This part carries the control gear in the dry cabinet of a measuring machine and slides out sideways, along x, fully wired. It rests on two welded-in rails, 50 mm wide and running along y, with M4 threads at x ±465, y ±300 from its middle. There is 980 mm of room in x, 770 mm in y and 30 mm below. On top go 5.5 kg of units. Most have two M4 screws each, in line along y: drives at (360, 270), (360, 75) and (360, −120), screws 174 apart; controller (−350, −150), 294; supplies (190, −120), 144, and (80, −120), 114; filter (120, −290), 104; earth block (240, 150), 224. A switchgear rail at (310, −290) has M4 screws 220 apart along x. An M4 earth screw sits at (240, 320). A circuit board at (−370, 120) has four M3 studs, 110 × 80 apart. The units' M4 screws are 8 mm long and pass through feet of 1 to 2 mm; the studs are 6 mm long. We need 60 a year.

Nearly everything here is a thread, so the thickness follows from the screws. In 4 mm S235 an M4 thread has more than five turns and needs no nuts underneath; 2 mm sheet would give fewer than three. The plate is laser-cut and tapped.

At 960 × 740 mm it leaves 10 mm free at either end of its room and 15 mm on either side. Plate and units weigh 28 kg. Over the 930 mm between the rails alone they sag by 5 × 273 × 930³ / (384 × 206,000 × 3,947) = 3.5 mm. On the two cross tubes described below, 400 mm apart, the 148 N between them sag by only 5 × 148 × 400³ / (384 × 206,000 × 5,120) = 0.1 mm, so I add no folds.

The plate slides out across the rails, and the rails alone don't allow that: after 40 mm its inner edge leaves the far one and drops 30 mm, and the tips of 8 mm screws and 6 mm studs, which stand 2 to 3 mm out underneath, catch on the near one. So I ask the frame's designer for two 30 × 30 × 3 mm tubes, 880 mm long, welded in between the rails along x, at y ±200 and level with the rails' tops, with the welds ground flush on top. Of the designer of the electrics I ask M4 × 6 screws for the units' 2 mm feet, M4 × 5 for the switchgear rail, which is 1 mm thick, and for the earth screw, which has 1.5 mm of lug and washer under its head, and studs cut to 4 mm. None of them then stands out of the plate's underside. The plate needs both changes to slide. The units put the centre of mass 39 mm to the drives' side of the middle. Slid out on that side, the plate tips over the near rail after 490 − 39 = 451 mm, so from 400 mm out two people must hold the 28 kg.

The four holes over the rails are 5.5 mm for M4 screws, because a welded frame scatters more than a laser-cut plate. Corners are rounded to 5 mm, and zinc plating protects the steel.

CAD program (CadQuery, mm):

```python
"""Electrical plate. It slides on its underside, so no screw or stud may stand out there."""

import cadquery as cq

FLOATING = {4: 5.5, 5: 6.6, 6: 8}  # screw holes that take up the scatter of a weldment
CABINET_X = 510
RAIL_WIDTH = 50
POST_DEPTH = 20
RAIL_X = CABINET_X - POST_DEPTH - RAIL_WIDTH / 2
TRAY_X, TRAY_Y, TRAY = 480, 370, 4
PLATE_UNITS = {  # size, at
    "Y servo drive": ((140, 160, 45), (360, 270)),
    "X servo drive": ((140, 160, 45), (360, 75)),
    "Z servo drive": ((140, 160, 45), (360, -120)),
    "Motion controller": ((90, 280, 45), (-350, -150)),
    "Supply 24 V": ((97, 130, 30), (190, -120)),
    "Supply 12 V": ((82, 100, 30), (80, -120)),
    "Mains filter": ((50, 90, 35), (120, -290)),
    "Earth block": ((20, 210, 35), (240, 150)),
}
DIN_AT = (310, -290)
DIN_LENGTH = 240
BOARD_AT = (-370, 120)
BOARD_SIZE = (120, 90)
BOARD_INSET = 5
EARTH_AT = (240, 320)


def pm(half, middle=0):
    """The two places at that distance from the middle."""
    return middle - half, middle + half


def unit_holes(size, at):
    return [(at[0], y) for y in pm(size[1] / 2 + 7, at[1])]


UNIT_HOLES = [place for size, at in PLATE_UNITS.values() for place in unit_holes(size, at)]
DIN_HOLES = [(x, DIN_AT[1]) for x in pm(DIN_LENGTH / 2 - 10, DIN_AT[0])]

plate = (
    cq.Workplane("XY")
    .rect(2 * TRAY_X, 2 * TRAY_Y)
    .extrude(-TRAY)
    .edges("|Z")
    .fillet(5)
    .faces(">Z")
    .workplane(origin=(0, 0, 0))
    .rarray(2 * RAIL_X, 2 * 300, 2, 2)
    .hole(FLOATING[4])
    .pushPoints(UNIT_HOLES + DIN_HOLES + [EARTH_AT])
    .hole(4)
    .center(*BOARD_AT)
    .rarray(BOARD_SIZE[0] - 2 * BOARD_INSET, BOARD_SIZE[1] - 2 * BOARD_INSET, 2, 2)
    .hole(3)
)

result = plate
```
